One washer is to serve three places in a wheeled robot, always under the head of an M6 screw in the end of a shaft.
- Wheels (four): it holds a hub of 15 mm bore. The shaft ends 0.2 mm short of the hub's face, which lies in a recess 31 mm across.
- Axle pivot (one): it sits on a 20 mm pin and keeps a bronze bush from sliding off. The bush's flange is 30 mm across and must stay free to turn.
- Leg bearings (two): it sits on a 25 mm stub and holds the bearing's inner ring, which measures 28.8 mm outside. It must not touch the outer ring, which begins at 29.3 mm.
- The screw is tightened to 3 N m.
- Dry indoor use, with occasional wet floors.
- 420 a year.

The leg bearing decides the diameter. The washer must reach past the 25 mm stub onto the inner ring, yet stay inside 28.8 mm. I make it 28 mm, which also leaves 1.5 mm all round in the wheel's recess and covers the 20 mm pivot pin well. The bore is 6.6 mm, the usual clearance for M6.

The wheel decides the thickness, since there the washer bridges from the screw head, 10 mm across, to the hub's 15 mm bore. At 3 N m the screw pulls with about 3 / (0.24 x 0.006) = 2.1 kN. With a lever of 2.5 mm, the washer must take 2083 x 2.5 / (2 x 3.14) = 830 N mm as bending round its hoop. Over a section 10.7 mm wide and 3 mm thick that makes 830 x 6 / (10.7 x 3 x 3) = 52 MPa on average. At the bore, where it peaks, plate theory gives about 2.6 times as much, roughly 135 MPa. Stainless 303 yields at 190 MPa or more, so it bears this.

It is turned and drilled from bar, with small chamfers on both outer edges. The steel needs no coating against wet floors.

The model, in CadQuery:

```python
"""End washer."""

import cadquery as cq

LEAD_IN = 0.4
CLEARANCE = {2.5: 2.9, 3: 3.4, 4: 4.5, 5: 5.5, 6: 6.6, 8: 9}
COLLAR = 28.5  # stops the inner rings

washer = (
    cq.Workplane("XY")
    .circle((COLLAR - 0.5) / 2)
    .extrude(3)
    .faces("<Z").edges().chamfer(0.3)
    .faces(">Z").edges().chamfer(LEAD_IN)
    .faces(">Z").workplane(origin=(0, 0, 3))
    .hole(CLEARANCE[6])
)

result = washer
```
